In a benchtop fluorescence instrument, a 150 W xenon lamp burns upright in an open-topped metal house, below a vented plastic cap. We need a screen over the house, so that lamp light doesn't leave by the vents.

Positions are from the lamp's axis at the house's top face, x to the right and y to the rear.
- The arc lies 65 mm below the datum. The house's opening is 42 mm across.
- The cap has vents on its left and right only. Its roof is at least 36 mm up over the house.
- Two pillars with M3 threads, 30 mm tall, stand at (-20, -20) and (20, 20).
- The lamp's terminal reaches 22 mm up. Its lead leaves toward (33, -24).
- Cooling air must still pass. The house runs at an estimated 100 °C.
- For a lamp change the screen lifts out of a duct measuring 80 mm in x and 62 mm in y.
- 1,000 a year.

The screen has to stop light to the left and right but let air through, so I make a roof with two skirts and leave front and rear open, where the cap has no vents.

On the 30 mm pillars the roof clears the terminal by 8 mm. Direct light spreads to 95 x 21 / 65 = 31 mm from the axis at that height. The skirts' inner faces stand at 27 mm, so they catch what misses the roof. They reach down to 1 mm above the house and also catch light scattered from its inner walls.

The right skirt stops 12 mm short at the front, where the lead crosses it; a sliver of light passes there. Outside, the piece is 56 x 54 mm, which leaves 12 mm for air on the left and right of the duct and lets it lift out.

It is laser cut from 1 mm aluminium 5052 and bent. Aluminium bears the 100 °C, and black anodising absorbs the light.

The model, in FreeCAD:

```python
"""Baffle. Roofs the lamp house; its skirts hide the arc from the vents of the cap.

Drawn upside down: z = 0 is the roof's underside, the skirts point up and +y is the front.
In place it is turned over about x, with z = 0 lying 30 mm above the house's top face.
"""

import math

import FreeCAD as App
import Part
from FreeCAD import Vector

HOUSE = 50
HOUSE_SCREWS = [(-20, -20), (20, 20)]
BAFFLE_RISE = 30


def flange(x, y, turn, width, t, height):
    """A bend and a plain wall, height from the sheet's top face."""
    k = math.sqrt(0.5)
    x0 = -width / 2
    outer_start, outer_end = Vector(x0, 0, -t), Vector(x0, 2 * t, t)
    inner_start, inner_end = Vector(x0, t, t), Vector(x0, 0, 0)
    outer_top, inner_top = Vector(x0, 2 * t, height), Vector(x0, t, height)
    profile = Part.Wire([
        Part.Arc(outer_start, Vector(x0, 2 * t * k, t - 2 * t * k), outer_end).toShape(),
        Part.LineSegment(outer_end, outer_top).toShape(),
        Part.LineSegment(outer_top, inner_top).toShape(),
        Part.LineSegment(inner_top, inner_start).toShape(),
        Part.Arc(inner_start, Vector(x0, t * k, t - t * k), inner_end).toShape(),
        Part.LineSegment(inner_end, outer_start).toShape(),
    ])
    wall = Part.Face(profile).extrude(Vector(width, 0, 0))
    wall.Placement = App.Placement(Vector(x, y, 0), App.Rotation(Vector(0, 0, 1), turn))
    return wall


w, l = HOUSE + 2, HOUSE + 4
p = Part.makeBox(w, l, 1, Vector(-w / 2, -l / 2, -1))
for x, y in HOUSE_SCREWS:
    p = p.cut(Part.makeCylinder(3.4 / 2, 3, Vector(x, -y, -2)))
for s, gap in ((-1, 0), (1, 12)):  # the anode's lead passes the gap
    p = p.fuse(flange(s * (HOUSE / 2 + 1), -gap / 2, -90 * s, HOUSE + 4 - gap, 1, BAFFLE_RISE - 1))

result = p.removeSplitter()
Part.show(result)
```
